Position sensors sit in a space 41 mm high between a fixed housing and a flat closing panel. We need the wall round its front and right side.

Datum: turn axis, x right, y back.
- Housing edges: y = -80, x = 92 and, front left, x = -95. Right of x = -52 the front is cut back to y = -74 where we meet it, 7 mm high, and 11 mm high right of x = 32.
- A second wall closes the rest. We meet its outer face at y = -35.5 on the left and its inner face at y = 88.3 on the right.
- Housing threads, M3: (-21.5, -70), (20.5, -70), (82, 30.5), (82, 50.5).
- Panel holes for M3: (-77.5, -70), (-12.5, -70), (11.5, -70), (72.5, -70), (82, 71.5).
- An arm sweeps to radius 86, 101° either side of the rear, 21 to 24 mm from the housing.
- A taped wire bundle leaves forward at x = 76, within 20 mm of the housing, over a 5 mm clip-on edge guard.

Clean room, alcohol wiping, handling loads only. 150 a year, no press tools.

The wall carries no load, so one strip of 1.21 mm 304 sheet, laser-cut and folded, is enough. It needs no press tool and stands alcohol unpainted.

Its outer face lies 0.5 mm inside the housing's outermost edges, and each seam to the other wall is 0.3 mm. On the right that leaves over 4 mm to the sweeping arm. Where the housing's front is cut back, the wall stands 5.5 mm before it, and a slot 4.3 mm wide stays open behind the wall except at the tab. The wall is a guard and not a seal: the wire notch is open too.

Tabs 15 mm deep fold inward at both edges, clear of the arm's height. Two at the housing's edge take the four housing screws. Four at the panel's edge have 4.2 mm holes for M3 clinch nuts, because the sheet is too thin for a useful thread. The middle one at the front lies under two housing screws, so it has 6.2 mm holes for the driver. Slits 1.3 mm wide beside each tab keep the bends from tearing.

The wire notch is 13 mm wide and 25 mm deep: 20 for the bundle, 5 for the guard. It's open toward the housing, so the cover goes on over wires already laid.

CAD program (CadQuery, mm):

```python
"""Front cover. z runs from the panel's edge, at 0, up to the housing's edge, at 41."""

from math import atan2, cos, degrees, radians, sin
import cadquery as cq


def polar(radius, angle):
    return radius * cos(radians(angle)), radius * sin(radians(angle))


def swung(points, angle, centre=(0, 0)):
    c, s = polar(1, angle)
    return [(centre[0] + x * c - y * s, centre[1] + x * s + y * c) for x, y in points]


SHEET = 1.21
SHEET_BEND = 1.5
COVER_H = 41
HOUSING_STEP_X = -95
HOUSING_RIGHT = 92
HOUSING_FRONT = -80
HOUSING_STEP_Y = -36
HOUSING_BACK = 90

TAB_REACH = 15  # in from the wall's outer face

COVER_INSET, SEAM_GAP, RELIEF_W, RELIEF_PAST = 0.5, 0.3, 1.3, 0.7
COVER_STEP_X = HOUSING_STEP_X + COVER_INSET
COVER_RIGHT = HOUSING_RIGHT - COVER_INSET
COVER_FRONT, COVER_STEP_Y, COVER_BACK = HOUSING_FRONT + COVER_INSET, HOUSING_STEP_Y + COVER_INSET, HOUSING_BACK - COVER_INSET
FRONT_COVER = [(COVER_STEP_X, COVER_STEP_Y - SEAM_GAP), (COVER_STEP_X, COVER_FRONT), (COVER_RIGHT, COVER_FRONT), (COVER_RIGHT, COVER_BACK - SHEET - SEAM_GAP)]
TAB_HOLE, CLINCH_D, TAB_CLEAR, DRIVER_D = 9.5, 4.2, 3.6, 6.2  # holes for M3 clinch nuts, M3 screws and their heads
# wall, start and end along the wall from its first corner, top, screws
FRONT_TABS = [(1, 10, 30, False, (17,)), (1, 68, 120, False, (82, 106)), (1, 157, 178, False, (167,)), (1, 68, 120, True, (73, 115)),
              (2, 100, 140, True, (110, 130)), (2, 142, 160, False, (151,))]
NOTCH_WALL, NOTCH, NOTCH_DEPTH = 1, (164, 177), 25


def wall_frame(path, wall):
    """A wall's first corner and the angle at which it runs; the inside lies to its left."""
    (x0, y0), (x1, y1) = path[wall], path[wall + 1]
    return (x0, y0), degrees(atan2(y1 - y0, x1 - x0))


def wall_holes(path, wall, screws):
    corner, angle = wall_frame(path, wall)
    return swung([(s, TAB_HOLE) for s in screws], angle, corner)


def tab_holes(path, tabs, top):
    return [p for wall, _, _, at_top, screws in tabs if at_top == top for p in wall_holes(path, wall, screws)]


def driver_holes(path, tabs):
    """Where the screws of a top tab are driven through the bottom tab that lies under it."""
    points = []
    for wall, start, end, top, _ in tabs:
        if not top:
            screws = [s for other in tabs if other[3] and other[0] == wall for s in other[4] if start < s < end]
            points += wall_holes(path, wall, screws)
    return points


def cover_strip(path):
    """The plan of a folded wall, whose outer face follows the path."""
    (left, left_end), (_, front), (right, _), (_, right_end) = path
    outer_r = SHEET_BEND + SHEET
    return (
        cq.Workplane("XY")
        .moveTo(left, left_end)
        .lineTo(left, front + outer_r)
        .tangentArcPoint((left + outer_r, front), relative=False)
        .lineTo(right - outer_r, front)
        .tangentArcPoint((right, front + outer_r), relative=False)
        .lineTo(right, right_end)
        .lineTo(right - SHEET, right_end)
        .lineTo(right - SHEET, front + outer_r)
        .tangentArcPoint((right - outer_r, front + SHEET), relative=False)
        .lineTo(left + outer_r, front + SHEET)
        .tangentArcPoint((left + SHEET, front + outer_r), relative=False)
        .lineTo(left + SHEET, left_end)
        .close()
    )


def tab_profile(plane, top, reach):
    """Across a tab: inward from the wall's outer face, and up."""
    outer_r = SHEET_BEND + SHEET
    edge, way = (COVER_H, -1) if top else (0, 1)
    root = edge + way * (outer_r + RELIEF_PAST)
    return (
        plane.moveTo(0, root)
        .lineTo(0, edge + way * outer_r)
        .tangentArcPoint((outer_r, edge), relative=False)
        .lineTo(reach, edge)
        .lineTo(reach, edge + way * SHEET)
        .lineTo(outer_r, edge + way * SHEET)
        .tangentArcPoint((SHEET, edge + way * outer_r), relative=False)
        .lineTo(SHEET, root)
        .close()
    )


path = FRONT_COVER
tabs = FRONT_TABS
notch = NOTCH


def across(wall, along):
    """A workplane across a wall: x runs inward from its outer face, y up."""
    corner, angle = wall_frame(path, wall)
    x, y = swung([(along, 0)], angle, corner)[0]
    return cq.Workplane(cq.Plane(origin=(x, y, 0), xDir=(*polar(1, angle + 90), 0), normal=(*polar(1, angle), 0)))


def drills(z, points, d):
    """Tools for holes through one sheet, whose lower face is at z."""
    return cq.Workplane("XY", origin=(0, 0, z)).pushPoints(points).circle(d / 2).extrude(SHEET)


cover = cover_strip(path).extrude(COVER_H)
for wall, start, end, top, _ in tabs:
    relief = (
        across(wall, start - RELIEF_W)
        .center(0, COVER_H if top else 0)
        .rect(4 * SHEET, 2 * (SHEET_BEND + SHEET + RELIEF_PAST))
        .extrude(end - start + 2 * RELIEF_W)
    )
    flange = tab_profile(across(wall, start), top, TAB_REACH).extrude(end - start)
    cover = cover.cut(relief).union(flange)

cover = cover.cut(
    across(NOTCH_WALL, notch[0])
    .center(0, COVER_H)
    .rect(4 * SHEET, 2 * NOTCH_DEPTH)
    .extrude(notch[1] - notch[0])
)

cover = (
    cover.cut(drills(COVER_H - SHEET, tab_holes(path, tabs, True), TAB_CLEAR))  # housing
    .cut(drills(0, tab_holes(path, tabs, False), CLINCH_D))  # clinch nuts
    .cut(drills(0, driver_holes(path, tabs), DRIVER_D))  # driver
)

result = cover
```
